**Shaft for a small outrunner motor on a racing quadcopter**

It holds the turning bell in line and keeps it from flying off upward. Heights are from the motor's foot, positive upward.

- Bell: bore 2.98 mm H6 from 11.0 to 15.3, then 2.8 mm to a flat floor at 15.8. The shaft is pushed in from below and must stay by its fit alone.
- Bearings with 3 mm bores at 0 to 3 and 7.5 to 10.5. The shaft must slide through them by hand.
- Below the lower bearing: a 0.3 mm shim, then a DIN 6799 clip of size 2.3, 0.6 mm thick, with 0.1 mm of end float.
- Nothing may reach lower than -3.
- Thrust 9 N upward, up to 24,000 rpm, and side knocks from the propeller. No driving torque passes through it.
- 4,000 a year.

The shaft has to press into the bell and still slide through the bearings. That takes two ground diameters. The end in the bell, from 10.8 up, is 3 mm h6, which is 0.008 to 0.020 mm tight in the bell's bore. One diameter can't do both: ordinary 3 mm bearings have bores of 2.992 to 3.000 mm, in which h6 is anything from 0.006 mm loose to 0.008 mm tight, and the tight ones won't slide by hand. So the length below 10.8 is ground to 2.986 to 2.992 mm, which is anything from size for size to 0.014 mm loose in the bearings. I use 420 stainless steel, turned, hardened and then ground, so that knocks and repeated fitting mark it less.

The shaft is 17.8 mm long, from 15.8 down to -2, which leaves 1 mm to the lower limit. Its upper end tapers to 2.4 mm over the last millimetre. The taper starts the press straight and enters the narrow end of the bore without touching.

The clip's groove is 2.3 mm in diameter and 0.7 mm wide. Thrust loads that section with only 9 / 4.15 = 2.2 MPa. Below the groove, 1 mm of shaft backs the clip, including a 0.3 mm chamfer that leads into the bearings.

The model, in build123d:

```python
"""Motor shaft."""

from build123d import *

SHIM_T = 0.3
SHAFT_D = 3  # h6, the end in the bell
SLIDE_D, SLIDE_TOP = 2.989, 10.8  # ground to 2.986-2.992 below the bell, to slide through the bearings
SHAFT_END = -2
SHAFT_CHAMFER = 0.3
SHAFT_TOP = 15.8
SHAFT_NOSE = (2.4, 1)
CLIP_D, CLIP_T, CLIP_GROOVE_W, END_FLOAT = 2.3, 0.6, 0.7, 0.1  # DIN 6799 2.3
CLIP_Z = -SHIM_T - END_FLOAT - CLIP_T


def profile(*points):
    """A half section (radius, z) to revolve."""
    with BuildSketch(Plane.XZ) as section:
        with BuildLine():
            Polyline(*points, close=True)
        make_face()
    return section.sketch


r, slide = SHAFT_D / 2, SLIDE_D / 2
with BuildPart() as shaft:
    revolve(profile((0, SHAFT_END), (slide - SHAFT_CHAMFER, SHAFT_END), (slide, SHAFT_END + SHAFT_CHAMFER), (slide, SLIDE_TOP), (r, SLIDE_TOP), (r, SHAFT_TOP - SHAFT_NOSE[1]),
                    (SHAFT_NOSE[0] / 2, SHAFT_TOP), (0, SHAFT_TOP)), Axis.Z)
    with BuildSketch(Plane.XY.offset(CLIP_Z)):
        Circle(SHAFT_D)
        Circle(CLIP_D / 2, mode=Mode.SUBTRACT)
    extrude(amount=CLIP_GROOVE_W, mode=Mode.SUBTRACT)

result = shaft.part
```
